The belt guard of a benchtop wire stripper has a flat steel back plate, 1.5 mm thick, on its left. Design the band round its edge, which closes front, top and rear.

Measure from the front left corner of the base's top face: x right, y rearward, z up. The belt runs between x 28 and 48. Belt included, the wheels need these radii:
- motor pulley: 38.2 round y 253, z 71, sliding 4 either way in y
- lower pulley: 12.2 round y 49, z 54.5
- idler: 12.2, its centre swinging from y 48.5, z 112 to y 57, z 125.

The base has M4 threads at x 25, y 17 and 313. The head's foot begins at x 54. The guard comes off to the left, over the pulleys, so its right side stays open; we accept that a finger can reach the belt there. Dry workshop with copper dust; 500 a year.

The band has to surround a moving belt, stand on two given threads and slide off sideways. A single strip of 1.5 mm DC01 steel, laser-cut and bent, needs no tooling of its own and welds well to a plate of equal thickness. Powder coating follows the welding.

At 50 wide it passes the belt's edge by 2 and stays 4 short of the head's foot. The front and rear faces stand at y 26.5 and 303.5. Inside them, about 8 is left before the idler, and 6.8 behind the motor pulley when the motor is drawn fully back. The front is about 155 high, and the top falls 2.5 degrees rearward; about 16 remains over the lifted idler. Both upper corners are rolled to a radius of 30.

The two tabs, 15 long, turn outward, so their screws can be reached from above. Their 4.5 holes lie 9.5 from the faces, which keeps an 8 mm screw head 4 clear of the bend.

CAD program (FreeCAD, mm):

```python
"""Belt guard rim. One strip: tab, front, top, rear, tab. The guard is open toward the head, where a finger can reach the belt."""

import math
import FreeCAD as App
import Part
from FreeCAD import Vector

CLEAR = {3: 3.4, 4: 4.5, 5: 5.5, 6: 6.6}            # clearance holes
BASE_D = 330
GUARD_X, GUARD_W, GUARD_T = 0, 50, 1.5
GUARD_FRONT = 26.5
GUARD_L = BASE_D - 2 * GUARD_FRONT
GUARD_H, GUARD_FALL, GUARD_R = 156, 2.5, 30         # height over the front face; the top falls rearward, degrees
GUARD_TAB, GUARD_TAB_HOLE, GUARD_BEND = 15, 9.5, 1.5
GUARD_SCREWS = [(GUARD_X + GUARD_W / 2, y) for y in (GUARD_FRONT - GUARD_TAB_HOLE, GUARD_FRONT + GUARD_L + GUARD_TAB_HOLE)]


def rounded_face(corners):
    """A face in the YZ plane from its corners (y, z, radius)."""
    points = [Vector(0, y, z) for y, z, r in corners]
    arcs, ends = [], []
    for i, (y, z, r) in enumerate(corners):
        p = points[i]
        if r == 0:
            arcs.append(None)
            ends.append((p, p))
            continue
        a = (points[i - 1] - p).normalize()
        b = (points(i + 1) if callable(points) else points[(i + 1) % len(points)]) - p
        b.normalize()
        half = a.getAngle(b) / 2
        start, end = p + a * (r / math.tan(half)), p + b * (r / math.tan(half))
        middle = p + (a + b).normalize() * (r / math.sin(half) - r)
        arcs.append(Part.Arc(start, middle, end).toShape())
        ends.append((start, end))
    edges = []
    for i, arc in enumerate(arcs):
        if arc:
            edges.append(arc)
        edges.append(Part.LineSegment(ends[i][1], ends[(i + 1) % len(ends)][0]).toShape())
    return Part.Face(Part.Wire(edges))


def guard_outline(inset, foot, bend):
    """The belt guard's side, from the foot of its front face."""
    slope, drop = math.tan(math.radians(GUARD_FALL)), inset / math.cos(math.radians(GUARD_FALL))
    return [(inset, foot, bend),
            (inset, GUARD_H - drop - inset * slope, GUARD_R - inset),
            (GUARD_L - inset, GUARD_H - drop - (GUARD_L - inset) * slope, GUARD_R - inset),
            (GUARD_L - inset, foot, bend)]


outer = guard_outline(0, GUARD_T, GUARD_BEND)
inner = guard_outline(GUARD_T, 0, GUARD_BEND + GUARD_T)
strip = rounded_face([(-GUARD_TAB, 0, 0), (-GUARD_TAB, GUARD_T, 0)] + outer
                     + [(GUARD_L + GUARD_TAB, GUARD_T, 0), (GUARD_L + GUARD_TAB, 0, 0)] + inner[::-1])
rim = strip.extrude(Vector(GUARD_W, 0, 0))
for x, y in GUARD_SCREWS:
    rim = rim.cut(Part.makeCylinder(CLEAR[4] / 2, GUARD_T, Vector(x - GUARD_X, y - GUARD_FRONT, 0)))

result = rim
Part.show(result)
```
